One fitter hangs the front of a wall-mounted panelboard, door included: 17 kg, 508 mm wide and 1,422 mm high. He needs both hands for its eight screws, so something on the back of the front must carry the weight on the box until they are started.

It can use the lip of the box's lower endwall, which points upward behind the front. Take the lip's upper edge and the front's back face as datum. The lip is 1.5 mm thick, and its near face is 0.6 mm behind the front. Behind the lip, 20 mm down from its edge is free. Vent slots in the front begin 28 mm above the edge, and a baffle passes 11 mm behind the front there.

The fitter lowers the front from slightly above its final height. With its door shut it must hang level and not swing away at the bottom. The front is painted as one assembly. 4,000 a year.

A joggled strip of 2 mm DC01 does the job: a leg welded to the front, a 30 degree slope, and a toe that drops behind the lip. A progressive die pierces, trims and joggles it. It is spot welded before the front is painted.

The front comes to rest with the slope on the lip's rear edge. The weight then also draws the front toward the box, and the 8 mm toe keeps its lower end from swinging out. The toe has 0.5 mm of play behind the lip, and the front hooks on from only about 9 mm above its final height.

Strength is ample: 17 kg is 167 N, which without friction presses on the slope with 334 N. At 4.2 mm from the bend that gives 334 x 4.2 / 80 mm³ = 18 MPa. The lip also pries the leg off the front, so the stress is greater at the spot welds. Even with these at the leg's upper end, 21 mm from the force's line, it would be 334 x 21 / 80 = 88 MPa, and the softest DC01 yields at about 140 MPa. The 120 mm width is there for balance, since the front stays level while its centre of mass is within 60 mm of the middle, as it is with the door shut.

The rest alone does not hold the top. The slope draws the front in with 334 x cos 30° = 289 N, but the front's lower end bears on the box only 22 mm below the lip's edge, so 289 x 22 / 1,400 = 4.5 N outward at the top edge is enough to tip it out. The toe catches behind the lip only when the 0.6 mm gap and the 0.5 mm of play are used up, with the top edge 1.1 / 21 x 1,422 = 74 mm out. The front's weight, then 37 mm out, pulls on the lip with 167 x 37 / 21 = 294 N, and any knock adds to that, so the toe is no safe hold. With the rest alone, the fitter would have to keep one hand on the front until the other had started an upper screw.

Two keepers are therefore asked of the front's designer, to hold the top. The front does not have them yet, and until it does, the fitter must keep that hand on it. The keepers are joggled strips of 2 mm DC01, 40 mm wide, spot welded to the front's back beside the upper vent baffle, 196 mm to each side of the middle. The upper endwall's lip mirrors the lower one and points down. With the front on its rest, the keepers' 18 mm toes reach 8 mm up behind that lip with 1 mm of play. The other 10 mm let the front rise by the 9 mm that this rest needs, so the rest's own toe must not grow longer.

The fitter holds the front about 10 mm low with its lower end 20 mm out, pushes the keepers up behind the upper lip as far as they go, swings the lower end in and lets the front down onto the rest. The top edge can then come out by only about 1 mm, and both his hands are free for the screws. A pull of 100 N there, 25 mm from the keepers' welds, bends the two strips with 100 x 25 / 53 mm³ = 47 MPa.

The leg ends 24 mm up, 4 mm short of the slots. Two 5 mm holes locate it in the welding jig.

CAD program (FreeCAD, mm):

```python
"""Trim rest. Hooks behind the lower endwall's lip, whose edge lies on y = 0, and carries the front's weight while its screws are started."""

import math
import FreeCAD as App
import Part
from FreeCAD import Vector

SIDES = (-1, 1)
BOX_T = 1.5
CLIP_T = 0.6  # gap between lip and front
REST_W, REST_LEG, REST_T, REST_TOE, REST_SLOPE, REST_PLAY = 120, 24, 2, 8, 30, 0.5
JIG_HOLE_D = 5
JIG_HOLE_PITCH = 56


def turned(v, angle):
    """Vector turned about the x axis."""
    return App.Rotation(Vector(1, 0, 0), angle).multVec(v)


def formed(start, heading, moves, t):
    """Section of bent sheet along its middle line. A move is a straight length, or (degrees to the left, inside radius)."""
    at, way = Vector(0, *start), turned(Vector(0, 1, 0), heading)
    left = turned(way, 90)
    first = Part.makeLine(at - left * (t / 2), at + left * (t / 2))
    right_skin, left_skin = [], []
    for move in moves:
        skins = [at + left * (s * t / 2) for s in SIDES]
        if isinstance(move, tuple):
            angle, radius = move
            centre = at + left * math.copysign(radius + t / 2, angle)
            for p, edges in zip(skins, (right_skin, left_skin)):
                edges.append(Part.Arc(*[centre + turned(p - centre, angle * f) for f in (0, 0.5, 1)]).toShape())
            at = centre + turned(at - centre, angle)
            way, left = turned(way, angle), turned(left, angle)
        else:
            for p, edges in zip(skins, (right_skin, left_skin)):
                edges.append(Part.makeLine(p, p + way * move))
            at = at + way * move
    last = Part.makeLine(at + left * (t / 2), at - left * (t / 2))
    return Part.Face(Part.Wire([first, *left_skin, last, *reversed(right_skin)]))


def fold_moves(corners, t, radius):
    """Start, heading and moves of a middle line through sharp corners, each bent at one inside radius."""
    legs = list(zip(corners, corners[1:]))
    headings = [math.degrees(math.atan2(b[1] - a[1], b[0] - a[0])) for a, b in legs]
    turns = [(b - a + 180) % 360 - 180 for a, b in zip(headings, headings[1:])]
    setbacks = [0, *((radius + t / 2) * math.tan(math.radians(abs(a) / 2)) for a in turns), 0]
    moves = []
    for i, leg in enumerate(legs):
        moves.append(math.dist(*leg) - setbacks[i] - setbacks[i + 1])
        if i < len(turns):
            moves.append((turns[i], radius))
    return corners[0], headings[0], moves


def folded(corners, t):
    """Section of sheet folded through corners of its middle line; the inside radius is one thickness."""
    return formed(*fold_moves(corners, t, t), t)


def along_x(section, x0, x1):
    """Extrudes a section drawn in y and z."""
    return section.translated(Vector(x0, 0, 0)).extrude(Vector(x1 - x0, 0, 0))


def span(size, middle=0):
    return middle - size / 2, middle + size / 2


def holes(points, d, zs):
    """Round holes at points of the xy plane, between two heights above it."""
    return [Part.makeCylinder(d / 2, abs(zs[1] - zs[0]), Vector(*p, min(zs))) for p in points]


REST_GRIP, REST_RAMP = CLIP_T + BOX_T, math.radians(REST_SLOPE)
REST_JOGGLE = [((REST_GRIP - depth) / math.tan(REST_RAMP) + REST_T / 2 * math.tan(REST_RAMP / 2), -depth - REST_T / 2) for depth in (0, REST_GRIP + REST_PLAY)]
REST_FOLD = [(REST_LEG, -REST_T / 2), *REST_JOGGLE, (-REST_TOE, REST_JOGGLE[1][1])]
REST_HOLES = [(x, REST_LEG - 2 * JIG_HOLE_D) for x in span(JIG_HOLE_PITCH)]

rest = along_x(folded(REST_FOLD, REST_T), *span(REST_W))
rest = rest.cut(holes(REST_HOLES, JIG_HOLE_D, (-REST_T, 0)))  # for the welding jig

result = rest
Part.show(result)
```
